The forearm of a wet-bench robot wears a hood against acid drops. Your part is its roof, from the forearm back over the elbow.

Datum: elbow axis; x forward along the forearm, z up.

- Two flat side cheeks stand 166 mm apart between their inner faces. They'll be cut to your outer profile and joined to your edges.
- The forearm and its screw heads reach z 53.
- The upper arm's end, 64 mm in radius, turns round the elbow axis under the roof.
- Cover from x 550 back over the elbow. The rear lip must stop before 166°, counted up and back from x, or the upper arm's rear panel strikes it when the elbow opens.

Loads are its own weight and a careless hand. Acid fumes, room temperature. Sixty a year.

PP stands up to acid fumes, cuts on the laser and welds to cheeks of the same sheet. One 3 mm strip, 166 mm wide and bent hot over a form, makes the whole roof without a seam across it where drops could enter.

The front is a straight 497 mm flat with its outside at z 57. Its underside at 54 clears the screw heads by 1 mm.

Over the elbow the strip follows an arc of 78 mm outside radius, centred on the joint. The inside, at 75 mm, stays 11 mm off the upper arm's end at every elbow angle.

The arc stands higher than the flat, so the strip first kicks up by 39° round a 6 mm radius. A 3.5 mm flat separates this bend from the opposite one, so each can be formed by itself.

The lip ends at 164°, 2° before the panel's limit.

The model, in build123d:

```python
"""Hood top, drawn upside down: the origin is on the outside face, in the middle of the front edge; x runs back and z down.
The elbow axis lies at x 553, z 57."""

from functools import cache
from math import asin, atan2, cos, degrees, hypot, radians, sin
from build123d import *

EASE = 3.5  # a flat between two hot bends
SHEET = 3  # thickness
HOOD_Y = 83
HOOD_TOP = 57
HOOD_TIP = 553
LOBE_R, LOBE_BLEND = 78, 6
LOBE_END = 164  # the hood's lip stays off the rear panel when the open elbow meets its bumpers


def walk(bends, thickness):
    """Follows a strip that starts along +X with its material above: a length is a flat, (angle, inside radius) a bend, up if positive.
    Gives each step with the place of the underside at its start, middle and end."""
    place = Location()
    for step in bends:
        if isinstance(step, tuple):
            angle, inside = step
            centre = inside + thickness if angle > 0 else -inside
            along = [place * Pos(0, 0, centre) * Rot(0, -angle * part, 0) * Pos(0, 0, -centre) for part in (0, 0.5, 1)]
        else:
            along = [place * Pos(step * part, 0, 0) for part in (0, 0.5, 1)]
        yield step, along
        place = along[-1]


def bent(bends, thickness):
    """The section of such a strip, on the XZ plane."""
    def point(place, up):
        position = (place * Pos(0, 0, up)).position
        return position.X, position.Z

    steps = list(walk(bends, thickness))
    with BuildSketch(Plane.XZ) as section:
        with BuildLine():
            for step, along in steps:
                for up in (0, thickness):
                    start, middle, end = (point(place, up) for place in along)
                    ThreePointArc(start, middle, end) if isinstance(step, tuple) else Line(start, end)
            for place in (steps[0][1][0], steps[-1][1][-1]):
                Line(point(place, 0), point(place, thickness))
        make_face()
    return section.sketch


LOBE_FROM = degrees(asin((HOOD_TOP + LOBE_BLEND) / hypot(LOBE_R + LOBE_BLEND, EASE)) + atan2(EASE, LOBE_R + LOBE_BLEND))
LOBE_FOOT = (LOBE_R + LOBE_BLEND) * cos(radians(LOBE_FROM)) + EASE * sin(radians(LOBE_FROM))
HOOD_BENDS = [HOOD_TIP - LOBE_FOOT, (LOBE_FROM - 90, LOBE_BLEND), EASE, (LOBE_END - LOBE_FROM, LOBE_R - SHEET)]


@cache
def make_hood_top():
    with BuildPart() as top:
        extrude(bent(HOOD_BENDS, SHEET), amount=HOOD_Y, both=True)
    return top.part


result = make_hood_top()
```
